The return end of a 400 mm conveyor belt runs on a hollow roller, and this part stands still inside it while also serving to tension the belt. On each side of the lane's middle, a 20 x 42 x 12 mm ball bearing sits from 191 mm to 203 mm and a block with a 20.1 mm wide slot along the lane from 209 mm to 227 mm; an M8 screw in each block, 218 mm from the middle, has to draw the part outward along its slot. The belt's two strands together pull with about 1.5 kN, wet soil gets everywhere, and the yearly need is 12.

A still axle lets the slots and screws act straight on it, with the bearings inside the roller. I turn it from 25 mm bright 303 bar, 454 mm long, so the middle needs no cutting.

Each end is turned down to 20.007 mm from 191 mm outward. That is a light press fit for the bearing, and the 2.5 mm step locates its inner ring. The same diameter runs on through the block's slot with about 0.1 mm of play, so one cut serves both.

Each end has an M8 thread straight through it, 218 mm from the middle. The tension screw pulls there directly, without a nut or yoke in the soil.

Half the belt's pull, 750 N, acts 21 mm inside each screw. The 15.8 N m bends the 20 mm end with 20 MPa, so the bearings set this size and not the strength.

CAD program (CadQuery, mm):

```python
"""Front axle."""

import cadquery as cq

BELT = 400
BELT_PLAY = 5
LANE_TUBE = (25, 50, 3)
JOURNAL_D = 20
TAIL_T = 18
AXLE_D = 25
IDLER_BEARING = (20, 42, 12)

inner = BELT / 2 + BELT_PLAY
outer = inner + LANE_TUBE[0]

half, shoulder = outer - LANE_TUBE[2], inner - 2 - IDLER_BEARING[2]
seat_d = JOURNAL_D + 0.007  # k5
end = [(AXLE_D, shoulder), (seat_d, shoulder), (seat_d, half - 1), (JOURNAL_D - 2, half), (0, half)]
outline = end + [(d, -z) for d, z in reversed(end)]

shaft = (
    cq.Workplane("XZ")
    .polyline([(d / 2, z) for d, z in outline])
    .close()
    .revolve(360, (0, 0), (0, 1))
)
pegs = (
    cq.Workplane("YZ")
    .pushPoints([(0, s * (half - TAIL_T / 2)) for s in (-1, 1)])
    .circle(8 / 2)
    .extrude(AXLE_D, both=True)
)

result = shaft.cut(pegs)
```
